Where a conveyor belt runs round a roller, a 12 mm finger must not reach the nip inside the loop from the side or from below; each machine has four such corners, which makes 800 guards a year. From the roller's axis, the bed closes the top at 39.5 mm, the return run's underside passes 43 mm below, a slot for M6 nuts runs along the side rail 19.5 mm above, and a 40 mm square cross member stands 170 mm toward the conveyor's middle, its underside 0.5 mm below the axis. From the rail's face, the bearing block and its bolt heads take up 20.3 mm, the roller's tube begins at 30 mm and the belt at 45 mm, and the 25 mm axle between them can, at the tail roller only, shift 10 mm toward the middle. From 184 mm from the roller's axis on, the cabinet's roof closes the underside, 21 mm below the belt.

A finger could come in beside the roller, or up past the belt's edge. One folded sheet closes both ways: an upright cheek and a level lip, laser cut from 1.5 mm galvanised steel, 184 mm long.

The cheek stands on 25 mm spacers, clear of the bearing block's bolt heads and 3.5 mm from the roller's end. It reaches to 1 mm below the bed. Between cheek and belt 18.5 mm stay open, enough for a finger, so the lip turns in by 40 mm and passes 20 mm under the belt. Its gap to the return run is 4.5 mm, so the belt doesn't rub and no finger enters.

Both upper corners are cut away for 30 mm, one for the axle and one for the cross member. Below the member 18 mm remain open, but 140 mm from the drive roller's axis and 148 mm from the tail roller's. There the guard stands 8 mm nearer the middle, which leaves 1.5 mm beside the axle when it is shifted right in. As the cuts are alike, one part fits all four corners. Two M6 screws hold it in the rail's slot.

The model, in build123d:

```python
"""Nip guard. Its cheek closes the belt's loop beside a roller, and its lip passes under the return run. The origin lies between its screws, y points inward."""

from build123d import *

CLEAR = {3: 3.4, 4: 4.5, 5: 5.5, 6: 6.6, 8: 9, 10: 11}
GRID = 40
DECK_Z = 850
TOP_SLOT_Z = DECK_Z + 1.5 * GRID
RAIL_Z = DECK_Z + 2 * GRID
SKIN_T = 1.5
ROLLER_D = 82
BAND_T = 2
BED_T = 1.5
ROLLER_Z = RAIL_Z + BED_T - ROLLER_D / 2
NIP_GUARD_L, NIP_GUARD_LIP, NIP_GAP, NIP_NOTCH, NIP_GUARD_SCREWS = 184, 40, 4.5, (30, 872), 30  # notch: length, floor
X, Y, Z = Vector(1, 0, 0), Vector(0, 1, 0), Vector(0, 0, 1)
BOTH = (-1, 1)  # front and rear, or left and right
STANDING = (Align.CENTER, Align.CENTER, Align.MIN)


def facing(point, z_dir=Z, x_dir=None):
    """A place at point, with the piece's z along z_dir and its x along x_dir."""
    z_dir = Vector(z_dir)
    if x_dir is None:
        x_dir = Y if abs(z_dir.X) > 0.9 else X
    return Location(Plane(origin=point, x_dir=x_dir, z_dir=z_dir))


def drill(points, way, d, depth):
    """Holes in the piece being built, from points along way."""
    with Locations(*[facing(p, way) for p in points]):
        Cylinder(d / 2, depth, align=STANDING, mode=Mode.SUBTRACT)


def block(w, h, z0, z1, at=((0, 0),), mode=Mode.ADD):
    """Rectangular bosses or pockets from z0 to z1."""
    with Locations(*[(x, y, (z0 + z1) / 2) for x, y in at]):
        Box(w, h, abs(z1 - z0), mode=mode)


def folded(plane, middle, t, width, radius=None):
    """Sheet of thickness t, bent along a middle line drawn on plane; inside radius t unless given."""
    with BuildPart() as part:
        with BuildSketch(plane):
            with BuildLine():
                FilletPolyline(*middle, radius=(radius or t) + t / 2)
            trace(line_width=t)
        extrude(amount=width / 2, both=True)
    return part.part


half, lip = SKIN_T / 2, ROLLER_Z - ROLLER_D / 2 - BAND_T - NIP_GAP - SKIN_T / 2 - TOP_SLOT_Z
with BuildPart() as guard:
    add(folded(Plane.YZ, [(half, GRID / 2 - 1), (half, lip), (NIP_GUARD_LIP, lip)], SKIN_T, NIP_GUARD_L))
    block(2 * NIP_NOTCH[0], NIP_GUARD_LIP, NIP_NOTCH[1] - TOP_SLOT_Z, GRID, [(k * NIP_GUARD_L / 2, 0) for k in BOTH], Mode.SUBTRACT)  # for axle and bed member
    drill([(k * NIP_GUARD_SCREWS / 2, 0, 0) for k in BOTH], Y, CLEAR[6], SKIN_T)

result = guard.part
```
